The base closes a turbomolecular pump from below and carries the rest. Sizes are in mm, heights from the pump's underside, angles anticlockwise from the outlet.

- Column: 96 flange at 51, 71.94 spigot down to 40, six M5 on Ø85.
- Casing: 150 bore, seated at 60, sealed; eight M6 on Ø168 from 22.5° hold a 6.5 kNm crash.
- Stators: 143.7 rims rest at 67, inside a 144 skirt to 65.5. The Ø136 rotor ends at 63.5.
- Ports, seated 84 from the axis at height 33, four screws each: outlet 0°, Ø28, M4 on Ø40; purge 180°, Ø14, M4 on Ø38; connector 270°, Ø28, M3 on Ø41.5.
- Purge gas and leads reach the column's foot, apart from the outlet.
- Cover: Ø96 at 8, eight M4 on Ø88.
- Feet: M8, 16 deep, on Ø154, four from 45°, four from 70°.
- Also from below: cooler, four M6, 14 deep, on Ø117 from 45°; earth screw, one M4, 8 deep, on Ø166 at 290°.
- Vacuum, 65 °C, no zinc plating.
- At most 4.3 kg; 600 yearly.

Everything is located from this piece, so I turn its seats from one 6061-T6 blank and then mill the sides. It holds about 0.86 L of metal: 2.3 kg in aluminium, but 6.8 kg in stainless steel, which is over the limit. Electroless nickel covers the bores evenly and leaves no zinc facing the vacuum.

Gas leaving the rotor collects in a ring channel, 138 mm across and 16 mm deep. A 19 mm well, 59 mm from the axis, takes it down to the outlet bore. Leads and purge gas use a separate gallery, 92 mm across, between heights 22 and 42. The outlet bore stops 3 mm short of it, so purge gas has no short cut.

Three flats give the ports plane faces to seal on. The casing's seal sits in a groove round the spigot, where a 2.5 mm cord has 1.9 mm of room and is squeezed 24%. The casing threads are 14 mm deep, because aluminium needs more engagement than steel.

The part in CadQuery (millimetres):

```python
"""Base. Origin on the axis, level with the pump's underside."""

import cadquery as cq
from math import cos, radians, sin

PORT_Z = 33
EDGE = 0.5
SLIP = 0.06
PITCH = {3: 0.5, 4: 0.7, 5: 0.8, 6: 1, 8: 1.25}
CASING_BORE = 150
FOOT_Z = 60
CASING_HOLES = (168, 8, 22.5)
COVER_HOLES = (88, 8, 22.5)
LEG_HOLES, ANCHOR_HOLES, COOLER_HOLES, EARTH_HOLE = (154, 4, 45), (154, 4, 70), (117, 4, 45), (166, 1, -70)
COLUMN_HOLES = (85, 6, 0)
BASE_Z, BASE_D, FLAT, BASE_SPIGOT_D = 8, 180, 84, CASING_BORE - 0.1
STACK_Z, CHANNEL_Z, BASE_BORE, GALLERY_D, GALLERY_Z = 67, 51, 72, 92, (22, 42)
WELL_D, WELL_X, OUTLET_END, PURGE_DRILL = 19, 59, 49, 5
THREAD_DEPTH = {3: 7, 4: 8, 6: 14, 8: 16}
CORD_GROOVE_W = 3.3
CORD_GROOVE_H = 1.9
SEAL_Z = 61
OUTLET_TUBE, OUTLET_HOLES = 28, (40, 4, 45)  # its screws take a ball-end key
PURGE_TUBE, PURGE_HOLES = 14, (38, 4, 45)
PORT_SPIGOT = 4
PORT_GROOVE_W = 2.6
PORT_GROOVE_H = 1.5
SOCKET_HOLES = (41.5, 4, 45)
STACK_PLAY = 0.2
SPACER_BORE = 138
SPACER_STEP_D = 144
SPACER_LAP = 1.5


def polar(r, angle, z=0):
    return (r * cos(radians(angle)), r * sin(radians(angle)), z)


def side(angle):
    """The flat of the base that faces this way, with its origin on the port's axis."""
    return cq.Plane(polar(FLAT, angle, PORT_Z), polar(1, angle + 90), polar(1, angle))


def level(z):
    return cq.Plane((0, 0, z), (1, 0, 0), (0, 0, 1))


OUTLET_SIDE, PURGE_SIDE, SOCKET_SIDE = side(0), side(180), side(-90)


def boss(d, z0, z1):
    return cq.Workplane(level(z0)).circle(d / 2).extrude(z1 - z0)


def holes(plane, circle, d, depth):
    pitch_d, count, first = circle
    return cq.Workplane(plane).polarArray(pitch_d / 2, first, 360, count).circle(d / 2).extrude(depth)


def tapped(plane, circle, size, way=-1):
    """Blind threads from the plane, drilled three pitches deeper."""
    depth = THREAD_DEPTH[size]
    thread = holes(plane, circle, size, way * depth)
    drill = holes(plane, circle, size - PITCH[size], way * (depth + 3 * PITCH[size]))
    return thread.union(drill)


def ring(inside, outside, z0, z1):
    return cq.Workplane(level(z0)).circle(outside / 2).circle(inside / 2).extrude(z1 - z0)


def side_bores():
    """Flat, bore, its depth, screw circle and screw size of outlet, purge port and connector."""
    return [(OUTLET_SIDE, OUTLET_TUBE, FLAT - OUTLET_END, OUTLET_HOLES, 4),
            (PURGE_SIDE, PURGE_TUBE, PORT_SPIGOT + 1, PURGE_HOLES, 4),
            (SOCKET_SIDE, OUTLET_TUBE, FLAT - GALLERY_D / 2 + 5, SOCKET_HOLES, 3)]


def underside_threads():
    return [(COVER_HOLES, 4), (EARTH_HOLE, 4), (COOLER_HOLES, 6), (LEG_HOLES, 8), (ANCHOR_HOLES, 8)]


top = FOOT_Z
part = (
    boss(BASE_D, BASE_Z, top)
    .faces("<Z").edges().chamfer(EDGE)
    .faces(">Z").edges().chamfer(2 * EDGE)  # the seam under the foot flange
    .union(boss(BASE_SPIGOT_D, top, STACK_Z - SPACER_LAP - STACK_PLAY))
    .union(boss(SPACER_STEP_D - SLIP, top, STACK_Z))
    .cut(ring(CASING_BORE - 2 * CORD_GROOVE_H, CASING_BORE, SEAL_Z, SEAL_Z + CORD_GROOVE_W))
    .cut(boss(SPACER_BORE, CHANNEL_Z, STACK_Z))  # gas channel
    .cut(boss(BASE_BORE, BASE_Z, CHANNEL_Z))
    .cut(boss(GALLERY_D, *GALLERY_Z))  # gallery for leads and purge gas
)
part = part.edges(
    cq.selectors.BoxSelector(
        (-BASE_BORE / 2 - 1, -BASE_BORE / 2 - 1, CHANNEL_Z - 0.1),
        (BASE_BORE / 2 + 1, BASE_BORE / 2 + 1, CHANNEL_Z + 0.1),
        boundingbox=True,
    )
).chamfer(EDGE)

for flat in (OUTLET_SIDE, PURGE_SIDE, SOCKET_SIDE):
    part = part.cut(cq.Workplane(flat).box(BASE_D, BASE_D, BASE_D / 2 - FLAT, centered=(True, True, False)))
for flat, d, depth, circle, size in side_bores():
    part = (
        part.cut(cq.Workplane(flat).circle(d / 2).extrude(-depth))
        .cut(cq.Workplane(flat).circle(d / 2 + PORT_GROOVE_W).extrude(-PORT_GROOVE_H))
        .cut(tapped(flat, circle, size))
    )
part = (
    part.cut(cq.Workplane(PURGE_SIDE).circle(PURGE_DRILL / 2).extrude(BASE_BORE / 2 - FLAT))
    .cut(boss(WELL_D, PORT_Z, CHANNEL_Z).translate((WELL_X, 0, 0)))
    .cut(tapped(level(top), CASING_HOLES, 6))
    .cut(holes(level(GALLERY_Z[1]), COLUMN_HOLES, 5, CHANNEL_Z - GALLERY_Z[1]))
)
for circle, size in underside_threads():
    part = part.cut(tapped(level(BASE_Z), circle, size, 1))

result = part
```
